This is the outer wall of a drilling rig's track frame. Heights are from the ground; lengths from midway between the axles, rear positive, in mm.

- Inside: roller rail, height 240 to 265, from -860 to 780; spring anchor at -300, height 295 to 500; idler guides at heights 307 and 423, from -1330 to -1030.
- Top plate rests at height 500, from -930 to 850.
- Outside: lashing rings at height 260, at -1030 and 540, 100 kN each.
- Rollers turn at height 200; their treads meet the chain at 125.
- Sprocket: axis 1180, height 365, tip radius 300; it enters from outside.
- Track shoes come within 309 of the idler axis at -1180, height 365.
- The chain tensioner is reached at -520, height 380; its lid has M10 bolts 190 apart.
- A 60 mm push-in plug sits at -160, height 390.

The rail lifts with up to 69 kN. Mud and stones. 120 a year.

A flat plate does the whole job, so it is laser-cut from 19.05 mm S355 and welded in.

It runs from -1385 to 860 mm. The rear end stops 20 mm short of the sprocket's tips, so the sprocket can come in from the side. The front end carries the full length of the idler guides. Its lower corner, rounded to 50 mm, stays about 43 mm inside the sweep of the shoes.

The lower edge is at 165 mm, which leaves the rollers' treads 40 mm proud of it. The upper edge, at 500 mm, carries the top plate.

A window of 130 × 100 mm with 25 mm corners opens on the tensioner, between two M10 threads for the lid. Under the rail's lift the plate is weakest there: 69,000 / ((335 - 100) × 19.05) = 15 MPa in shear. The thickness mainly serves the rings' sideways pull and knocks from stones. It is not enough for a front ring at -1030, 100 mm ahead of the top plate: 100 kN straight outward bends the plate there at 100,000 × 100 / (335 × 19.05² / 6) = 494 MPa, and S355 of this thickness yields at 345. So the rings' designer is asked to move the front ring back 740 mm, to -290, and up to height 345. There its foot, 56 mm long and 76 high, sits on the middle of the spring anchor, a 19.05 mm plate welded to both walls. The pull runs straight into the anchor, at 100,000 / (76 × 19.05) = 69 MPa. Half of it comes from each side, at most 18.5 mm from the anchor's face, and bends the outer wall at 50,000 × 18.5 / (76 × 19.05² / 6) = 201 MPa. The ring clears the tensioner's lid and the plug there, and the plate needs no change for it. The first roller's shaft, at -760, would not hold the ring: 97 kN would reach it through two M16 bolts in slots that run along the pull, and friction holds these only to about 2 × 110 × 0.2 = 44 kN. The 60 mm hole takes the plug.

The part in CadQuery (millimetres):

```python
"""Track outer plate."""

import cadquery as cq

T19 = 19.05
TRACK_TOP = 500
HATCH_Y = -520
HATCH_Z = 380
TRACK_PLUG = (-160, 390)
SIDE = "YZ"

hatch = cq.Sketch().rect(130, 100).vertices().fillet(25)

result = (
    cq.Workplane(SIDE)
    .moveTo(-1385, 165)
    .rect(860 + 1385, TRACK_TOP - 165, centered=False)
    .extrude(T19)
    .edges("|X and <Y and <Z")
    .fillet(50)
    .edges("|X and >Y and <Z")
    .fillet(30)
    .edges("|X and <Y and >Z")
    .fillet(60)
    .pushPoints([TRACK_PLUG])
    .circle(60 / 2)
    .extrude(T19, combine="cut")
    .pushPoints([(HATCH_Y, HATCH_Z)])
    .placeSketch(hatch)
    .extrude(T19, combine="cut")
    .pushPoints([(HATCH_Y - 95, HATCH_Z), (HATCH_Y + 95, HATCH_Z)])
    .circle(10 / 2)
    .extrude(T19, combine="cut")
)
```
